- Middle section of a micro servo's case; carries motor, potentiometer and lower gear bearings. 50,000 a year, used dry.
- Datum: case centre, z up from the servo's lowest point, mm.
- Top case (1.0 walls) meets it at z 16.2, outline 11.46 × 23.26; cover at 8.2, 11.6 × 23.4, its 1.0 walls rebated inside for lips 0.45 thick and 0.6 deep, 16.6 long at the sides and 5.2 at the ends. Four 1.2 screws pass at x ±4.55, y ±10.45.
- Motor, y -5: 10 round, flats 8 apart facing ±x, front face z 15.3, nose 3.8.
- Gear pin 1.2, y 0.4, lower end z 15.5. First gear, 9.2 across, rests at 16.45.
- Output axis, y 6: bush 3 × 1.5 from z 14.4, 43 N sideways, with a 1.6 shaft through it and on up into the gears; second gear rests at 17.2. Potentiometer 7.6 round, face at 13.65 with a 2.92 × 0.7 collar, square tail to 4.4 toward -y.
- Board's top at 3.1, held down near y 9.9.
- Lead: three 1.0 cores side by side, leaving at +y over a sill at 6.8.

The bearing seats have to keep their centres under load, so this is one moulding in glass-filled nylon, with all seats in one piece.

A 1.0 mm deck at z 15.3 to 16.3 divides gears from motor. A lip at each end of it stands 0.7 mm into the top case, with 0.08 mm of play, and locates the two. The deck and a 5 mm boss under it house the bush over its whole length, against a shoulder. On top, a small boss carries the first gear. The second gear rests on a crescent, cut away where the first gear's wheel sweeps past.

Ribs 0.9 mm thick and 4 mm deep fit round the motor's flats and the potentiometer, and a partition between the two keys the square tail. Two legs reach down to 0.15 mm above the board. Between them a tongue ends at z 7.6, so the 1.0 mm cores are squeezed into 0.8 mm. The outer walls have 0.5° of draft.

The model, in build123d:

```python
"""Middle case."""

import math
from collections import namedtuple
from build123d import *

LENGTH, WIDTH, CORNER = 23.4, 11.6, 0.5
Z_LOWER_SEAM = 8.2
Z_UPPER_SEAM = 16.2
DRAFT = 0.5
COVER_DRAFT = 1.0
WALL = 1.0
INSIDE_R = 0.3
SEAM = 0.1  # the broken edge that marks each seam
LEAD_IN, BREAK = 0.3, 0.1  # chamfers at large and small seats
LIP_T, LIP_H, LIP_PLAY = 0.45, 0.6, 0.08  # stepped joint at the lower seam
SIDE_LIP, END_LIP = 16.6, 5.2  # lengths of the lips
Z_DECK, DECK_LIP_H = 16.3, 0.6  # the gear deck stands as a spigot in the top case
RIB_T = 0.9
POCKET_H = 4.0
POCKET_PLAY = 0.15
MOTOR_RIB_PITCH, Y_POT_RIB = 4.0, 4.0
SOCKET_D = 2.6
CRESCENT_D = 5.2
SCREW_X, SCREW_Y = 4.55, 10.45
SCREW_CLEAR = 1.3
SCREW_BOSS_R = 1.45
SCREWS = [(sx * SCREW_X, sy * SCREW_Y) for sx in (1, -1) for sy in (1, -1)]
Y_OUTPUT, CENTRES = 6.0, 5.6
Y_PIN = Y_OUTPUT - CENTRES
MOTOR_CENTRES = 5.4
Y_MOTOR = Y_PIN - MOTOR_CENTRES
Gear = namedtuple("Gear", "module teeth shift tip_d root_d face")
WHEEL_1 = Gear(0.2, 46, -0.96, 9.18, 8.32, 0.5)
FLOAT, END_PLAY, WHEEL_GAP = 0.05, 0.15, 0.25  # grease film at a thrust face; over each stack; between wheels that overlap
Z_WHEEL_1 = Z_DECK + END_PLAY
Z_WHEEL_2 = Z_WHEEL_1 + WHEEL_1.face + WHEEL_GAP
BUSH_PRESS = 0.03
LIGHT_PRESS = 0.01
PIN_D = 1.2
Z_PIN = 15.5
SHAFT_D = 1.6
LOWER_BUSH_D = 3.0
BUSH_L = 1.5
BUSH_SHOULDER = 0.4
Z_LOWER_BUSH = Z_DECK - BUSH_SHOULDER - BUSH_L
Z_CEILING = Z_DECK - WALL
MOTOR_D, MOTOR_FLATS, MOTOR_L = 10.0, 8.0, 12.0
MOTOR_NOSE_D = 3.8
POT_W = 7.6
POT_TAIL = 4.4
POT_COLLAR_H = 0.7
Z_POT = Z_LOWER_BUSH - FLOAT - POT_COLLAR_H
INSULATOR_T = 0.2
Z_BOARD, LEDGE_GAP = Z_CEILING - MOTOR_L - INSULATOR_T, 0.15
LEG_PITCH, Y_LEG = 4.4, 9.9  # two legs of the middle case hold the board's lead end down
CORE_D = 1.0
LEAD_SLOT = 3 * CORE_D + 0.3
CLAMP_L = 1.55
UP = (Align.CENTER, Align.CENTER, Align.MIN)


def level(z):
    return Plane.XY.offset(z)


def drawn_in(z):
    """How far the draft has drawn the case's walls in at height z."""
    return abs(z - Z_LOWER_SEAM) * math.tan(math.radians(DRAFT if z > Z_LOWER_SEAM else COVER_DRAFT))


def case_outline(z, length=None, corner=CORNER):
    with BuildSketch(level(z)) as outline:
        Rectangle(WIDTH - 2 * drawn_in(z), length or LENGTH - 2 * drawn_in(z))
        chamfer(outline.vertices(), corner)
    return outline.sketch


def room_outline(z, play=0.0):
    """The inside of the case, between its four screw bosses."""
    inset = 2 * (drawn_in(z) + WALL + play)
    with BuildSketch(level(z)) as outline:
        Rectangle(WIDTH - inset, LENGTH - inset)
        with Locations(*SCREWS):
            Circle(SCREW_BOSS_R + play, mode=Mode.SUBTRACT)
        fillet(outline.vertices(), 1.5 * INSIDE_R)
    return outline.sketch


def lip_outline(play=0.0):
    """The four lips of the lower seam; with play, the rebates that take them."""
    x, y = WIDTH / 2 - WALL + LIP_T / 2, LENGTH / 2 - WALL + LIP_T / 2
    with BuildSketch(level(Z_LOWER_SEAM)) as lips:
        with GridLocations(2 * (x - 2 * play), 0, 2, 1):
            Rectangle(LIP_T + 6 * play, SIDE_LIP + 2 * play)
        with GridLocations(0, 2 * (y - 2 * play), 1, 2):
            Rectangle(END_LIP + 2 * play, LIP_T + 6 * play)
    return lips.sketch


def hollow(outline, depth, draft):
    """A drafted room with a rounded end"""
    with BuildPart() as room:
        extrude(outline, depth, taper=draft)
        fillet(room.edges().group_by(Axis.Z)[-1 if depth > 0 else 0], INSIDE_R)
    return room.part


clamp_from, mid_lip = LENGTH / 2 - CLAMP_L, LENGTH / 2 - WALL + LIP_T / 2
outward = (Align.CENTER, Align.MIN)
with BuildPart() as case:
    extrude(case_outline(Z_LOWER_SEAM), Z_UPPER_SEAM - Z_LOWER_SEAM, taper=DRAFT)
    chamfer(case.edges().group_by(Axis.Z)[0] + case.edges().group_by(Axis.Z)[-1], SEAM)
    # Gear deck, with a locating lip at each end
    extrude(room_outline(Z_UPPER_SEAM, LIP_PLAY), Z_DECK + DECK_LIP_H - Z_UPPER_SEAM)
    chamfer(case.edges().group_by(Axis.Z)[-1], 2 * BREAK)
    with Locations((0, 0, Z_DECK)):
        Box(WIDTH, LENGTH - 4 * WALL, WALL, align=UP, mode=Mode.SUBTRACT)
    # Room for motor and potentiometer, and the lips of the lower seam
    add(hollow(room_outline(Z_LOWER_SEAM), Z_CEILING - Z_LOWER_SEAM, DRAFT), mode=Mode.SUBTRACT)
    extrude(lip_outline(), -LIP_H, taper=5)
    # The tongue that clamps the lead, and a leg each side of it over the board, eased round the potentiometer
    with BuildSketch(level(Z_CEILING)):
        with Locations((0, clamp_from)):
            Rectangle(LEG_PITCH, mid_lip - clamp_from, align=outward)
    extrude(amount=Z_LOWER_SEAM - LIP_H - Z_CEILING, taper=DRAFT / 2)
    with BuildSketch(level(Z_LOWER_SEAM + SEAM)):
        with Locations((0, clamp_from + BREAK)):
            Rectangle(LEAD_SLOT - 2 * LIP_PLAY, CLAMP_L - BREAK - FLOAT, align=outward)
    extrude(amount=-LIP_H - SEAM)
    with BuildSketch(level(Z_CEILING)):
        with Locations((0, Y_LEG)):
            with GridLocations(LEG_PITCH, 0, 2, 1):
                Rectangle(WALL, WALL + BREAK)
        with Locations((0, Y_OUTPUT)):
            Circle(POT_W / 2 + POCKET_PLAY, mode=Mode.SUBTRACT)
    extrude(amount=Z_BOARD + LEDGE_GAP - Z_CEILING, taper=DRAFT)
    # A partition and side ribs make the pockets for motor and potentiometer
    with BuildSketch(level(Z_CEILING)):
        near, far = Y_MOTOR + MOTOR_D / 2 + POCKET_PLAY, Y_OUTPUT - POT_TAIL - POCKET_PLAY
        with Locations((0, (near + far) / 2)):
            Rectangle(WIDTH - WALL, far - near)
        for y, gap in ((Y_MOTOR - MOTOR_RIB_PITCH / 2, MOTOR_FLATS), (Y_MOTOR + MOTOR_RIB_PITCH / 2, MOTOR_FLATS), (Y_POT_RIB, POT_W)):
            with Locations((0, y)):
                Rectangle(WIDTH - WALL, RIB_T)
                Rectangle(gap + POCKET_PLAY, RIB_T, mode=Mode.SUBTRACT)
    extrude(amount=-POCKET_H, taper=DRAFT)
    # The boss that houses the lower bush and carries the potentiometer
    with BuildSketch(level(Z_CEILING)):
        with Locations((0, Y_OUTPUT)):
            Circle(LOWER_BUSH_D / 2 + WALL)
    extrude(amount=Z_POT - Z_CEILING, taper=DRAFT)
    # Thrust faces: a boss under gear 1, and a crescent under gear 2 that clears wheel 1
    with Locations((0, Y_PIN, Z_DECK)):
        Cylinder(SOCKET_D / 2, Z_WHEEL_1 - Z_DECK, align=UP)
    with BuildSketch(level(Z_DECK)):
        with Locations((0, Y_OUTPUT)):
            Circle(CRESCENT_D / 2)
            Circle(CRESCENT_D / 2 - WALL, mode=Mode.SUBTRACT)
        with Locations((0, Y_PIN)):
            Circle(WHEEL_1.tip_d / 2 + LEAD_IN, mode=Mode.SUBTRACT)
    extrude(amount=Z_WHEEL_2 - Z_DECK)
    # Seats for the motor's nose, the lower bush and the gear pin, and the drive shaft's way in
    with Locations(Plane((0, Y_MOTOR, Z_CEILING), z_dir=(0, 0, -1))):
        CounterSinkHole(MOTOR_NOSE_D / 2, (MOTOR_NOSE_D + 2 * BREAK) / 2, WALL, 60)
    with Locations(Plane((0, Y_OUTPUT, Z_POT), z_dir=(0, 0, -1))):
        CounterSinkHole((LOWER_BUSH_D - BUSH_PRESS) / 2, (LOWER_BUSH_D + LEAD_IN) / 2, Z_LOWER_BUSH + BUSH_L - Z_POT, 60)
    with Locations((0, Y_OUTPUT, Z_DECK)):
        CounterSinkHole((SHAFT_D + 2 * BREAK) / 2, (SHAFT_D + 2 * LEAD_IN) / 2, WALL, 90)
    with Locations((0, Y_PIN, Z_WHEEL_1)):
        CounterSinkHole((PIN_D - LIGHT_PRESS) / 2, PIN_D / 2 + BREAK, Z_WHEEL_1 - Z_PIN, 90)
    with Locations(*((x, y, Z_LOWER_SEAM) for x, y in SCREWS)):
        Cylinder(SCREW_CLEAR / 2, Z_UPPER_SEAM - Z_LOWER_SEAM, align=UP, mode=Mode.SUBTRACT)

result = case.part
```
